In a hot round pan of 200 mm inside radius, this tool turns the food over while it spins about its own upright axis. It hangs on a steel spigot, 7.96 mm in diameter and 24 mm long, with a 2.6 mm cross hole 12 mm below its shoulder for a spring clip. A seal ring keeps the tool 1.2 mm off that shoulder. The pan's centre lies 23 mm to the side of the spigot's axis and 4 mm above the shoulder.

Other tools wipe the pan, so stay 25 mm off its wall and within 50 mm of your own axis. A jam can push the tip sideways with about 75 N, provided that the stirrer driver's torque limit is set to 5 N·m; its gear motor is rated at 25 and peaks at 50. For each turn of that motor, gears turn this tool 29/17 times against the wiping tools. Staff pull it off by hand to wash it. 500 a year.

The spin of a straight pin would move hardly any food, so the finger slants and its tip sweeps a circle. I bend 12 mm bright bar by 22° at a 36 mm radius, after 50 mm of straight. The tip then runs 39 mm off the axis, and its corners stay within 43 mm. It ends about 29 mm from the pan.

The last 12 mm are hammered to a blade of about 23.5 × 4.8 mm, which goes edge first between the pieces.

The top has a blind socket, 8 mm wide and 24 mm deep, with a 2.6 mm cross hole 10.8 mm down. The seal's gap makes up the rest of the 12 mm.

The thinnest section is that socket. At its foot, 75 N × 129 mm gives 9.7 N·m on 136 mm³, or 71 MPa. 304 yields at 205, and it suits food and washing.

That rests on the torque limit. At the motor's rated 25 N·m, a tip jammed against a wiping tool takes 25 N·m / (39 mm × 29/17) = 376 N. The socket's foot then sees 357 MPa, and the finger bends. At the 50 N·m peak, both figures double. So the driver must be set to 5 N·m before the finger is used.

The model, in CadQuery:

```python
"""Stirring finger. Its tip is hammered flat. The spigot's shoulder lies at z = -112, and the finger hangs down from there."""

import math

import cadquery as cq

PLANET_END = -112
FINGER_D = 12
FINGER_SPIGOT = (8, 24)
ROD_D = 14
COTTER_HOLE = 2.6
TOOL_GAP = 1.2
TOOL_PIN_DOWN = 12
FINGER_DROP = 50
FINGER_BEND = 22
FINGER_R = 36
FINGER_L = 97
FINGER_FLAT = 12

FINGER_TOP = PLANET_END - TOOL_GAP


def bend_point(angle):
    """A point (x, z) on the bend, this many degrees past its start."""
    a = math.radians(angle)
    return -FINGER_R * (1 - math.cos(a)), FINGER_TOP - FINGER_DROP - FINGER_R * math.sin(a)


def tool_socket(x, top, size):
    """A blind socket for a spigot, and the hole for its cotter."""
    d, depth = size
    socket = (
        cq.Workplane("XZ", origin=(x, 0, top))
        .polyline([(0, 0), (d / 2, 0), (d / 2, -depth), (0, -depth - 0.3 * d)])
        .close()
        .revolve(360, (0, 0), (0, 1))
    )
    cotter = (
        cq.Workplane("XZ", origin=(x, 0, top + TOOL_GAP - TOOL_PIN_DOWN))
        .circle(COTTER_HOLE / 2)
        .extrude(ROD_D, both=True)
    )
    return socket.union(cotter)


bend = math.radians(FINGER_BEND)
way, taper = cq.Vector(-math.sin(bend), 0, -math.cos(bend)), 1.2 * FINGER_D
round_l = FINGER_L - FINGER_FLAT - taper
bend_x, bend_z = bend_point(FINGER_BEND)
neck = cq.Plane(
    origin=cq.Vector(bend_x, 0, bend_z) + way * round_l,
    xDir=(0, 1, 0),
    normal=way,
)

path = (
    cq.Workplane("XZ")
    .moveTo(0, FINGER_TOP)
    .lineTo(0, FINGER_TOP - FINGER_DROP)
    .threePointArc(bend_point(FINGER_BEND / 2), (bend_x, bend_z))
    .lineTo(neck.origin.x, neck.origin.z)
)
rod = cq.Workplane("XY", origin=(0, 0, FINGER_TOP)).circle(FINGER_D / 2).sweep(path)

# The round neck runs out into the flat tip
round_end = cq.Workplane(neck).circle(FINGER_D / 2).val()
flat = cq.Face.makePlane(0.4 * FINGER_D, 1.96 * FINGER_D).moved(
    cq.Location(neck) * cq.Location((0, 0, taper))
)
transition = cq.Solid.makeLoft([round_end, flat.outerWire()])
tip = cq.Solid.extrudeLinear(flat, way * FINGER_FLAT)

finger = (
    rod.union(cq.Workplane(obj=transition))
    .union(cq.Workplane(obj=tip))
    .cut(tool_socket(0, FINGER_TOP, FINGER_SPIGOT))
)

result = finger
```
